A cable conduit climbs the outside of a robot's swinging arm and is held by plastic clamps. Each clamp needs a hard seat that stays on the arm when the clamp is opened to change the conduit. Two per robot make 1,600 a year. Datum: the centre of a flat pad on the arm, about 102 × 130 mm.

- Pad threads: M6 at (±38, 50), 14 mm deep, for fixing this part with M6 × 16 screws; M6 at (±33, −42), 16 mm deep, for the clamp.
- Clamp: foot 84 × 30 mm, centred at (0, −42). Its two M6 × 65 screws pass through this part into the arm; their heads bear 49 mm above the foot. They need at least 9 mm of thread.
- Up to 5 mm of overhang past the pad is allowed.
- The conduit tugs with about 200 N in any direction as the arm moves. Dust and weld spatter.

The clamp's screws go on into the arm, so this plate is squeezed between clamp and pad and hardly bent. Plain S235 is enough, cut by laser, deburred and painted.

The screws limit the thickness. From 65 mm, 49 are used above the plate; at 5 mm thick, 11 mm are left for the thread, and beyond 7 mm there would be too little. The M6 × 16 fixing screws also get 11 mm.

All four holes are 6.6 mm clearance holes, so nothing is tapped. Two belong to the plate's own screws and keep it in place when the clamp comes off. The outline is 104 × 132 mm with 10 mm corners. It covers the pad with about 1 mm over all round and gives the whole clamp foot a flat seat. The plate is symmetrical from left to right, so it can be fitted either face out.

CAD program (build123d, mm):

```python
"""Conduit plate."""

import math
from typing import NamedTuple
from build123d import *

X, Y, Z = Vector(1, 0, 0), Vector(0, 1, 0), Vector(0, 0, 1)
ORIGIN = Vector(0, 0, 0)
CLEAR = {3: 3.4, 4: 4.5, 5: 5.5, 6: 6.6, 8: 9, 10: 11, 12: 13.5, 16: 17.5}


def frame(at, out):
    """A plane whose z is `out`; its x is the product's x, or y where `out` lies along x."""
    out = Vector(out).normalized()
    return Plane(origin=at, x_dir=Y if abs(out.X) > 0.9 else X - out * out.X, z_dir=out)


def put(at, out=Z, turn=0):
    return frame(at, out).location * Rot(0, 0, turn)


def box(u0, u1, v0, v1, r=0):
    return [(u0, v0, r), (u1, v0, r), (u1, v1, r), (u0, v1, r)]


def centred(wide, high, u=0, v=0, r=0):
    return box(u - wide / 2, u + wide / 2, v - high / 2, v + high / 2, r)


def corner_arcs(corners):
    """For each corner (u, v) or (u, v, radius): where its rounding starts and ends, and its radius, negative in a right turn."""
    arcs = []
    for a, p, b in zip(corners[-1:] + corners, corners, corners[1:] + corners[:1]):
        r, at = p[2] if len(p) > 2 else 0, Vector(p[:2])
        u, v = (at - Vector(a[:2])).normalized(), (Vector(b[:2]) - at).normalized()
        turn = math.atan2(u.cross(v).Z, u.dot(v))
        reach = r * math.tan(abs(turn) / 2)
        arcs.append((at - u * reach, at + v * reach, math.copysign(r, turn)))
    return arcs


def outline(corners):
    """A face inside rounded corners."""
    arcs = corner_arcs(corners)
    with BuildSketch() as sketch:
        with BuildLine():
            for (_, last, _), (start, end, r) in zip(arcs[-1:] + arcs, arcs):
                Line(last, start)
                if r:
                    RadiusArc(start, end, -r)
        make_face()
    face = sketch.sketch.face()
    return face if face.normal_at().Z > 0 else -face


def disc(r, u=0, v=0):
    return Face(Wire.make_circle(r, Plane((u, v, 0))))


SQUARE_TO = {"x": Plane.YZ, "y": Plane.XZ, "z": Plane.XY}
WAY = {"x": X, "y": Y, "z": Z}


def prism(shape, axis, start, end, taper=0, edge=0, mode=Mode.ADD):
    """Extrudes an outline along an axis from start to end, with draft, and rounds its far edge."""
    face = Pos(WAY[axis] * start) * (SQUARE_TO[axis] * (shape if isinstance(shape, Face) else outline(shape)))
    way = WAY[axis] * math.copysign(1, end - start)
    with BuildPart() as lump:
        extrude(face, abs(end - start), dir=way)
        if taper:
            draft(lump.faces().filter_by(lambda f: abs(f.normal_at().dot(way)) < 0.5), Plane(WAY[axis] * start, z_dir=way), taper)
        if edge:
            fillet(lump.faces().sort_by(Axis(ORIGIN, way))[-1].edges(), edge)
    return add(lump.part, mode=mode)


def turned(profile, at=ORIGIN, out=Z, mode=Mode.ADD):
    """Revolves a profile of (radius, height) about `out`."""
    plane = frame(at, out)
    return revolve(plane * (Plane.XZ * outline(profile)), Axis(plane.origin, plane.z_dir), mode=mode)


def drill(*groups):
    """Cuts groups of holes; threads are plain, at the major diameter."""
    for h in groups:
        mouth = [(h.sink[0] / 2, 0), (h.sink[0] / 2, -h.sink[1]), (h.d / 2, -h.sink[1])] if h.sink else [(h.d / 2, 0)]
        foot = [(h.core / 2, -h.depth), (h.core / 2, -h.drilled)] if h.drilled > h.depth else []
        point = 0 if h.through else h.core / 2 / math.tan(math.radians(h.point / 2))
        with BuildPart() as tool:
            turned([(0, 0), *mouth, (h.d / 2, -h.depth), *foot, (0, -h.drilled - point)])
        add([put(p, h.out) * tool.part for p in h.points], mode=Mode.SUBTRACT)


CLAMP_PAD = (104, 132)
PLATE = 5
CLAMP_SCREWS = 66
PLATE_SCREWS, CLAMP_BELOW = (38, 50), -42  # on a conduit plate, from its middle


class Plate(NamedTuple):
    """A flat piece: its thickness, its outline, its windows, its round holes (u, v, diameter), and what is drilled afterwards."""
    thick: float
    shape: list
    windows: list = ()
    holes: list = ()
    drilled: list = ()


CONDUIT_PLATE = Plate(PLATE, centred(*CLAMP_PAD, r=10), holes=[(s * u, v, CLEAR[6]) for u, v in (PLATE_SCREWS, (CLAMP_SCREWS / 2, CLAMP_BELOW)) for s in (1, -1)])
p = CONDUIT_PLATE

with BuildPart() as piece:
    prism(p.shape, "z", 0, p.thick)
    for window in p.windows:
        prism(window, "z", 0, p.thick, mode=Mode.SUBTRACT)
    for u, v, d in p.holes:
        prism(disc(d / 2, u, v), "z", 0, p.thick, mode=Mode.SUBTRACT)
    drill(*p.drilled)

result = piece.part
```
